Needed: 20,000 a year of a movable side wall for the inlet half of a see-through server air duct. Datum in mm: x to the inlet, y into the duct, z up, board at z −8.

- Roof to slide on: z 68. Rails at x 186.7 and 265.3; their lips reach 3.3 inwards at z 70.3.
- Latch on the roof: a tongue 30 wide at x 218, root y 48, underside z 70.7, with a tooth 18 wide at y 15.5–18, down to z 67.4.
- A beam hangs from the roof's edge, between y −13 and −11. Its lower edge is z 56.5 up to x 266 and z 59.5 from x 269 to 294. From x 200 to 264 the roof runs on past the beam to y −23.3, with walls down to z 56.5. Air must not rise between beam and wall at x 177–186 or 271–288.
- Travel: 20 outwards from a foot at y −27, locked every 10 against 20 N.
- Heat sinks start at y 15.
- Parts up to z 17 under the wall differ by board; make room by hand, under 25 N.
- V-0 and 80 °C.

The beam decides this shape. Between the rails a plate 78 mm wide can lie on the roof, but beyond it the wall's top has to pass below the beam. So the top steps down at both ends to shelves at z 56 and 59, each 0.5 mm under the beam's edge. Flaps 22 mm long carry the shelves inwards to y 8.5, clear of the heat sinks. Drawn out by 20 mm they end at y −11.5, still under the beam.

Clear V-0 polycarbonate, injection moulded with 2 mm walls, gives the view and the flame class. The tooth locks in three notches through the plate, 10 mm apart, and a wedge on the plate's leading edge lifts it during insertion.

For the unknown board parts, the wall's foot is six tabs at 17 mm pitch on scored necks. They fold at about 13 N and part when bent to and fro. A slide in the tool shapes the wall's outer face and the slits.

The model, in FreeCAD:

```python
"""Front extension."""

from math import radians, sin, tan
import FreeCAD as App
import Part
from FreeCAD import Vector

WALL = 2
DRAFT = 1
EDGE_R = 3  # of the flaps' corners
PLAY = 0.3  # of the sliding plates
PANEL_DEPTH, PANEL_R = 0.3, 3  # label panels
THROUGH = 400  # length of a cut through everything
DECK_Z = 68
LIP_Z = 102
OVERRUN = 30  # of a form past the edges to which it is trimmed
RIM_Z, RIM_END_Z = 56.5, 59.5  # lower edge of the rim, the beam that carries the deck's open side
BOSS_DRAFT = 8
FRONT_SEAT = (218, 48, 78)
PLATE_OFFSET, PLATE_R = 8, 4  # the plate's middle lies ahead of the tongue's
PLATE_Z = DECK_Z + WALL
SEAT_DRAFT, SHUT_OFF = 3, 1.5  # lean of the shelves' inner ends in degrees, and the notches' margin at each side of the tooth
TRACK_W, TRACK_H, TRACK_END_Y, TRACK_R = 35, 0.4, -21, 12  # raised U on which the tongue lies
TRACK_Z = PLATE_Z + TRACK_H
ROOT_R = 1  # of the notches' corners
NOSE_H, NOSE_L = 0.6, 4  # the track's leading edge is a wedge that lifts the tooth
TOOTH_AT = 30
TOOTH_L = 2.5
TOOTH_W = 18
NOTCHES, NOTCH_PITCH = 3, 10
GRIP_L, GRIP_W, GRIP_H, GRIP_PITCH, GRIP_AT = 15, 1.4, 0.8, 5, 61
SIDE_Y, SIDE_R = -27, 2.5  # outer face at the tabs' tips
SHELF_Z, END_SHELF_Z = RIM_Z - 0.5, RIM_END_Z - 0.5
FLAP_L = 22  # flaps: the shelves run on under the rim, and still reach it at the widest notch (x from, x to, z)
TABS, TAB_PITCH, TAB_H, TAB_R, SLIT = 6, 17, 19.5, 1, 1.2
NECK_W, NECK_H, NECK_PITCH, SCORE_DEPTH = 5, 1.5, 8, 0.7
HEM_Z = TAB_H + NECK_H
FRONT_SIDE = dict(
    seat=FRONT_SEAT, inner_y=-13.5, tabs_x=234, panel=(90, 24), panel_at=(232, 38),
    flaps=[(177, 186, SHELF_Z), (270.5, 288, END_SHELF_Z)],
    top=[(165, -OVERRUN), (170, SHELF_Z), (196, SHELF_Z, 3), (197, PLATE_Z, 4), (267, PLATE_Z, 4), (268, END_SHELF_Z, 2),
         (296, END_SHELF_Z), (301, -OVERRUN)],
    hem=[(177, HEM_Z, 1), (288, HEM_Z, 1)])

X_AXIS, Z_AXIS = Vector(1, 0, 0), Vector(0, 0, 1)


def outline(points):
    """A face through (x, y) or (x, y, corner radius) points."""
    corners = [Vector(p[0], p[1], 0) for p in points]
    arcs, starts, ends = [], [], []
    for i, (corner, point) in enumerate(zip(corners, points)):
        if len(point) < 3:
            arcs.append(None)
            starts.append(corner)
            ends.append(corner)
            continue
        radius = point[2]
        back = (corners[i - 1] - corner).normalize()
        ahead = (corners[(i + 1) % len(corners)] - corner).normalize()
        half_angle = back.getAngle(ahead) / 2
        start = corner + back * (radius / tan(half_angle))
        end = corner + ahead * (radius / tan(half_angle))
        middle = corner + (back + ahead).normalize() * (radius / sin(half_angle) - radius)
        arcs.append(Part.Arc(start, middle, end).toShape())
        starts.append(start)
        ends.append(end)
    edges = []
    for i, arc in enumerate(arcs):
        if arc:
            edges.append(arc)
        edges.append(Part.LineSegment(ends[i], starts[(i + 1) % len(starts)]).toShape())
    return Part.Face(Part.Wire(edges))


def rounded_rect(width, height, radius):
    """A centred rectangle with round corners."""
    w, h = width / 2, height / 2
    return outline([(-w, -h, radius), (w, -h, radius), (w, h, radius), (-w, h, radius)])


def upright(face):
    """A face drawn in XY, stood up in XZ behind the part."""
    return face.rotated(Vector(), X_AXIS, 90).translated(Vector(0, THROUGH / 2, 0))


def on_side_plane(shape):
    """Moves a shape from XY to the outer face of an extension's wall; its z points outwards."""
    return shape.rotated(Vector(), X_AXIS, 90 - DRAFT).translated(Vector(0, SIDE_Y, 0))


def ledge_space(side):
    """The space up to where an extension's ledges end beside the body."""
    space = Part.makeBox(2 * THROUGH, 2 * THROUGH, THROUGH, Vector(-THROUGH, -THROUGH, -THROUGH))
    return space.rotated(Vector(), X_AXIS, -90 - SEAT_DRAFT).translated(Vector(0, side["inner_y"], PLATE_Z))


def side_form(side, inset):
    """An extension's roof and wall as a solid: its outside, or with inset = WALL the room within it."""
    profile = outline(side["top"])
    if inset:
        profile = profile.makeOffset2D(-inset)
    within = on_side_plane(
        Part.makeBox(2 * THROUGH, 2 * THROUGH, THROUGH, Vector(-THROUGH, -THROUGH, -THROUGH - inset)))
    form = upright(profile).extrude(Vector(0, -THROUGH, 0)).common(within)
    outer_face = min(form.Faces, key=lambda f: f.CenterOfMass.y)
    return form.makeFillet(SIDE_R - inset, [e for e in outer_face.Edges if e.BoundBox.ZMax > 0])


side = FRONT_SIDE

(x, root, width), hem = side["seat"], side["hem"]
ledges = ledge_space(side)
extension = side_form(side, 0).cut(side_form(side, WALL)).common(ledges)

# wall, with tabs that hang on two necks each
wall = upright(outline([*hem, (hem[-1][0], LIP_Z), (hem[0][0], LIP_Z)])).extrude(Vector(0, -THROUGH, 0))
tabs, necks = [], []
for i in range(TABS):
    tab_x = side["tabs_x"] + (i - (TABS - 1) / 2) * TAB_PITCH
    tab = rounded_rect(TAB_PITCH - SLIT, TAB_H, TAB_R).translated(Vector(tab_x, TAB_H / 2, 0))
    tabs.append(upright(tab).extrude(Vector(0, -THROUGH, 0)))
    for dx in (-NECK_PITCH / 2, NECK_PITCH / 2):
        necks.append(Part.makeBox(
            NECK_W, THROUGH, NECK_H, Vector(tab_x + dx - NECK_W / 2, -THROUGH / 2, TAB_H)))
extension = extension.common(wall.multiFuse(necks + tabs))

# score across the necks, and label panel
score_y, score_z = SIDE_Y + HEM_Z * tan(radians(DRAFT)), TAB_H + NECK_H / 2
score = Part.Face(Part.makePolygon([
    Vector(0, score_y - SCORE_DEPTH, score_z - NECK_H * 0.8),
    Vector(0, score_y + SCORE_DEPTH, score_z),
    Vector(0, score_y - SCORE_DEPTH, score_z + NECK_H * 0.8),
    Vector(0, score_y - SCORE_DEPTH, score_z - NECK_H * 0.8),
])).extrude(Vector(THROUGH, 0, 0))
panel = on_side_plane(
    rounded_rect(*side["panel"], PANEL_R)
    .translated(Vector(*side["panel_at"], 0))
    .extrude(Vector(0, 0, -PANEL_DEPTH)))
extension = extension.cut(score).cut(panel)

# plate that lies on the deck, and flaps
plate = (
    rounded_rect(width, root - SIDE_Y, PLATE_R)
    .translated(Vector(x + PLATE_OFFSET, (root + SIDE_Y) / 2, DECK_Z))
    .extrude(Vector(0, 0, WALL))
)
flaps = [
    rounded_rect(end - start, 2 * FLAP_L, EDGE_R)
    .translated(Vector((start + end) / 2, side["inner_y"], z))
    .extrude(Vector(0, 0, -WALL))
    for start, end, z in side["flaps"]
]
extension = extension.multiFuse([part.cut(ledges) for part in [plate, *flaps]]).removeSplitter()

# track, and its nose
half = TRACK_W / 2
track = (
    outline([(-half, TRACK_END_Y, TRACK_R), (half, TRACK_END_Y, TRACK_R), (half, root), (-half, root)])
    .translated(Vector(x, 0, PLATE_Z))
    .extrude(Vector(0, 0, TRACK_H))
)
nose = Part.Face(Part.makePolygon([
    Vector(x - half, root, DECK_Z + NOSE_H),
    Vector(x - half, root, TRACK_Z),
    Vector(x - half, root - NOSE_L, TRACK_Z),
    Vector(x - half, root, DECK_Z + NOSE_H),
])).extrude(Vector(TRACK_W, 0, 0))
extension = extension.fuse(track).cut(nose)

# thumb ribs
foot_r = GRIP_W / 2
top_r = foot_r - GRIP_H * tan(radians(BOSS_DRAFT))
straight = GRIP_L - GRIP_W
bar = Part.Face(Part.makePolygon([
    Vector(-straight / 2, -foot_r, 0),
    Vector(-straight / 2, foot_r, 0),
    Vector(-straight / 2, top_r, GRIP_H),
    Vector(-straight / 2, -top_r, GRIP_H),
    Vector(-straight / 2, -foot_r, 0),
])).extrude(Vector(straight, 0, 0))
round_end = Part.makeCone(foot_r, top_r, GRIP_H, Vector(), Z_AXIS, 180)
rib = bar.multiFuse([
    round_end.rotated(Vector(), Z_AXIS, -90).translated(Vector(straight / 2, 0, 0)),
    round_end.rotated(Vector(), Z_AXIS, 90).translated(Vector(-straight / 2, 0, 0)),
]).removeSplitter()
ribs = [rib.translated(Vector(x, root - GRIP_AT + dy, TRACK_Z)) for dy in (-GRIP_PITCH / 2, GRIP_PITCH / 2)]
extension = extension.multiFuse(ribs)

# a notch through the plate for each width
notches = [
    rounded_rect(TOOTH_W + 2 * SHUT_OFF, TOOTH_L + 2 * PLAY, ROOT_R)
    .translated(Vector(x, root - TOOTH_AT - TOOTH_L / 2 + k * NOTCH_PITCH, TRACK_Z))
    .extrude(Vector(0, 0, DECK_Z - TRACK_Z))
    for k in range(NOTCHES)
]
extension = extension.cut(notches)

result = extension.removeSplitter()
Part.show(result)
```
